Behind each feed selector on the milling machine's feed box, a short shaft passes through the front plate and turns a crank that slides gears. Take the plate's front face as zero.

The bore is 10 mm and runs 33.8 mm inward, through the plate and its boss. Behind it sits the crank, 10 mm thick, with an 8 mm bore and a 3 mm cross bore at its middle. It must stay 0.2 mm clear of the boss. In front, the selector's hub has a 10 mm bore, 10 mm deep, and grips with a set screw 6.5 mm from the plate.

The hand gives at most 2.6 N m. If the gears meet tooth on tooth, the crank's pin, 18 mm off the axis, is pushed sideways with 145 N, 67 mm behind the plate's face. Oil splashes inside and must not get out. There are three in each machine: 600 a year.

This shaft turns only through part of a circle, by hand, so it runs directly in the plate's 10 mm bore. I turn it from C45 bar to 9.95 mm. It is 53 mm long and stands 9 mm out of the plate, which leaves 1 mm to the bottom of the selector's bore. That end is plain, for the set screw.

At 34 mm behind the plate's face it steps down to 7.98 mm for the crank. The shoulder stands 0.2 mm out of the boss, so the crank seats on the shaft and cannot jam against the casting. A 3 mm cross hole takes the crank's pin. The hand's torque gives 2,600 / 68 = 38 MPa there.

Bending is harder on it. The push on the long crank pin acts 33 mm beyond the shoulder: 145 × 33 / 50 = 96 MPa. About half that moment still crosses the pin's hole, where 145 × 28 / 2 / 18 = 113 MPa. C45 carries both easily.

An O-ring keeps the oil in. Its groove, 2 mm wide and 7.5 mm across, lies 4 mm inside the plate's face.

The model, in CadQuery:

```python
"""Selector shaft."""

import cadquery as cq

RUN = 0.05
SLIP = 0.02
CRANK_T = 10
SEAL_GROOVE = (-6, -4)
SELECTOR_SHAFT = (10, 44, 9, 3)


def shift_shaft(d, inside, outside, pin, lead=0.5):
    """It passes an O-ring in the wall under z = 0, and is pinned to its crank."""
    low, high = SEAL_GROOVE
    shaft = (
        cq.Workplane("XY", origin=(0, 0, -inside))
        .circle((d - 2 - SLIP) / 2)
        .extrude(CRANK_T)
        .faces(">Z")
        .workplane()
        .circle((d - RUN) / 2)
        .extrude(low - (CRANK_T - inside))
        .faces(">Z")
        .workplane()
        .circle((d - 2.5) / 2)
        .extrude(high - low)
        .faces(">Z")
        .workplane()
        .circle((d - RUN) / 2)
        .extrude(outside - high)
        .faces("<Z or >Z")
        .edges()
        .chamfer(lead)
    )
    cross_hole = (
        cq.Workplane("XZ", origin=(0, 0, CRANK_T / 2 - inside))
        .circle(pin / 2)
        .extrude(d / 2, both=True)
    )
    return shaft.cut(cross_hole)


result = shift_shaft(*SELECTOR_SHAFT)
```
